Design the carrier for the robot's electronics, inside the cabin and under the food bin. Origin at the robot's middle, y rearwards.

It rests on four rubber mounts, 15 high with M4 threads, at x = ±122, y = -146 and 132. It carries:
- a computer at (-55, -90), M3 holes 86 apart in a square
- a router at (72, -75) and a converter at (72, 25), both 56 apart
- a circuit board at (-55, 22), holes 121 by 91 apart, 8 above the carrier's underside.

Together they weigh about 1.2 kg, and a wheel knock adds some 20 N sideways. The computer gives off 20 W.

A fan and a loudspeaker, 50 square and taller than the mounts, stand at (±71, -178). Another fan stands at (71, 178). Cables rise through the floor at (0, 92). The wheel arches leave 285 across. Dry; 300 a year.

All the units screw down flat, so I use one flat sheet of 5052, 2 mm, laser-cut. Aluminium also spreads the computer's heat. In a dry cabin it needs no coat.

The plate is 266 by 300 and reaches 11 beyond each mount, inside the 285 between the arches. At the front, the fan and the loudspeaker stand higher than its underside, so a notch 208 wide and 11 deep clears them by 7. The rear edge stops 10 short of the other fan.

A window 170 by 48, centred at y = 102, lets the cables rise and leaves room to reach their plugs. It lies behind the board.

Four 4.2 holes take pressed M3 standoffs, 8 long from the plate's underside, which leave 6 between plate and board. The other units have 3.4 clearance holes, screwed from below into their cases.

The model, in CadQuery:

```python
"""Electronics plate."""

import cadquery as cq

TRUNK_AT = (0, 92)
MOUNTS = [(s * 122, y) for s in (-1, 1) for y in (-146, 132)]  # rubber mounts of the electronics plate
FANS = [(-71, -178), (71, 178)]
FAN_SIZE = 50
BOARDS = {"chassis": (200, 72), "main": (130, 100), "display": (80, 50), "rear": (80, 60)}
MAIN_BOARD_AT = (-55, 22)
PLATE_T = 2
UNITS = {"Computer": ((-55, -90), 86), "Router": ((72, -75), 56), "Converter": ((72, 25), 56)}  # place and screw pitch


def rounded(at, width, length, r):
    """A round-cornered block, as thick as the plate."""
    return cq.Workplane("XY").moveTo(*at).rect(width, length).extrude(PLATE_T).edges("|Z").fillet(r)


def square(pitch, at=(0, 0)):
    return [(at[0] + s * pitch / 2, at[1] + t * pitch / 2) for s in (-1, 1) for t in (-1, 1)]


def board_holes(name, at=(0, 0)):
    return [(at[0] + s * (BOARDS[name][0] / 2 - 4.5), at[1] + t * (BOARDS[name][1] / 2 - 4.5)) for s in (-1, 1) for t in (-1, 1)]


width = 2 * (MOUNTS[-1][0] + 11)
length = MOUNTS[-1][1] - MOUNTS[0][1] + 2 * 11

plate = (
    rounded((0, (MOUNTS[0][1] + MOUNTS[-1][1]) / 2), width, length, 10)
    .cut(rounded((0, TRUNK_AT[1] + 10), 170, 48, 12))
    .cut(rounded((0, FANS[0][1]), 2 * FANS[1][0] + FAN_SIZE + 16, FAN_SIZE + 14, 6))  # clear of fan and speaker
    .pushPoints(MOUNTS)
    .circle(4.5 / 2)
    .cutBlind(PLATE_T)
    .pushPoints(board_holes("main", MAIN_BOARD_AT))
    .circle(4.2 / 2)
    .cutBlind(PLATE_T)
    .pushPoints([p for at, pitch in UNITS.values() for p in square(pitch, at)])
    .circle(3.4 / 2)
    .cutBlind(PLATE_T)
)

result = plate
```
